The lower jaw of a crimping head is three plates between side plates 12 mm apart. The middle one is 4 mm; this is the left outer one. Coordinates are mm back and up from the upper jaw's pivot.

- Die: rests at height −10, from −46 to −13.5, with ribs R4.8, 0.6 deep, at −39.5 and −26.5. It loads the outer plates with at most 16.5 kN at −31.
- Die screw: 3.97 shank at (−31, −15); its 6 mm, 90° head sinks in from the left.
- Main stud: at (0.5, −25), with an 11.47 collar 0.7 off centre. Turning it from straight back to 55° up sets the closure.
- Rear stud: 8 mm at (56.5, −30.5).
- Strut: turns on a 10 mm pin at (39, −26). Its fork, as wide as the jaw, starts 11 from it, leaning back 24°.
- Upper jaw's boss: radius 10.5.
- Quantity: 1,500 yearly.

This plate is a beam over the main stud, with the die on one end and the strut on the other. Half the die force, 8.25 kN, acts 32.2 mm from the collar and gives 266 N m. There the plate is 4 mm thick and 27.5 mm deep, less an 11.5 mm bore, so it bears about 570 N/mm². Hence 42CrMo4, laser-cut, drilled, hardened and ground. Toward the nose the bending falls off, and the chin tapers with it.

Turning the collar to 55° also draws the jaw forward by 0.7 × (1 − cos 55°) = 0.3 mm. The rear stud's hole is therefore a slot 0.3 mm longer than wide, and its end stops the setting there.

The seat has two notches, 0.8 mm deep, for the die's ribs. The die screw's hole is reamed to 4.0 mm, because the shank locates the die.

A shallow hollow of 50 mm radius keeps the top clear of the upper jaw's boss, by 0.75 mm at first and about 0.2 mm with the collar at 55°. Behind it the top drops to −17.5, under the strut's fork.

CAD program (build123d, mm):

```python
"""Lower cheek left."""

from build123d import *

PLATE_T = 4
PLATE_BOTTOM = -39
PIN_D = 10
RUN = 0.06
MAIN_STUD = (0.5, -25)
REAR_STUD = (56.5, -30.5)
COLLAR_D = 11.5
COLLAR_THROW = 0.7
TAIL_SLOT = (0.3, 8.1)  # between its centres, and wide: the lower jaw's tail slides on the rear stud
COLLAR_AT, TAIL_SLOT_AT = (MAIN_STUD[0] + COLLAR_THROW, MAIN_STUD[1]), (REAR_STUD[0] + TAIL_SLOT[0] / 2, REAR_STUD[1])
JAW_NOSE = -48
LOWER_SEAT = -10
SEAT_NOTCHES, NOTCH_R, NOTCH_DEPTH = (-39.5, -26.5), 5, 0.8  # for the dies' ribs; shallow, to spare the jaws' tension faces
ANCHOR_PIN = (39, -26)
LUG_R = 8.5
HEEL_R = 7.5
HOLLOW_AT, HOLLOW_R = (6.5, -11.8), 50  # the lower jaw's top is ground hollow under the boss
STRUT_ROOM = [(28.5, ANCHOR_PIN[1] + LUG_R, 4), (19, LOWER_SEAT)]  # and falls away before the strut
DIE_AT = -31
DIE_SCREW_DROP = 5
DIE_SCREW_HEAD = 6
CHEEK_HOLE = 4


def plus(a, b):
    return (a[0] + b[0], a[1] + b[1])


def outline(points):
    """A polygon of (x, y) or (x, y, corner radius)."""
    with BuildSketch() as shape:
        Polygon(*[p[:2] for p in points], align=None)
        for p in points:
            if len(p) > 2:
                fillet(shape.vertices().sort_by_distance((p[0], p[1], 0))[0], p[2])
    return shape.sketch


def lower_jaw_outline(top):
    """The lower jaw's chin, belly and tail with the stud holes; top runs on from the tail past the strut."""
    heel = plus(REAR_STUD, (HEEL_R, HEEL_R))
    with BuildSketch() as shape:
        add(outline([(JAW_NOSE, LOWER_SEAT - 6, 6), (-22, PLATE_BOTTOM, 8), (heel[0], PLATE_BOTTOM, 3), (*heel, 3), *top, *STRUT_ROOM, (JAW_NOSE, LOWER_SEAT, 1)]))
        with Locations(plus(HOLLOW_AT, (0, HOLLOW_R))):
            Circle(HOLLOW_R, mode=Mode.SUBTRACT)
        with Locations(COLLAR_AT):
            Circle(COLLAR_D / 2, mode=Mode.SUBTRACT)
        with Locations(TAIL_SLOT_AT):  # its length ends the closure's setting at 55 degrees
            SlotCenterToCenter(*TAIL_SLOT, mode=Mode.SUBTRACT)
    return shape.sketch


tapped = False

lug = plus(ANCHOR_PIN, (LUG_R, LUG_R))
with BuildPart() as cheek:
    with BuildSketch():
        add(lower_jaw_outline([(lug[0], REAR_STUD[1] + HEEL_R, 2), (lug[0] - 4, lug[1], 4)]))
        with Locations(*[(x, LOWER_SEAT + NOTCH_R - NOTCH_DEPTH) for x in SEAT_NOTCHES]):
            Circle(NOTCH_R, mode=Mode.SUBTRACT)
        with Locations(ANCHOR_PIN):
            Circle((PIN_D + RUN) / 2, mode=Mode.SUBTRACT)
    extrude(amount=PLATE_T / 2, both=True)
    with Locations(Location((DIE_AT, LOWER_SEAT - DIE_SCREW_DROP, -PLATE_T / 2), (180, 0, 0))):
        if tapped:
            Hole(4 / 2)
        else:
            CounterSinkHole(CHEEK_HOLE / 2, DIE_SCREW_HEAD / 2, counter_sink_angle=90)

result = cheek.part
```
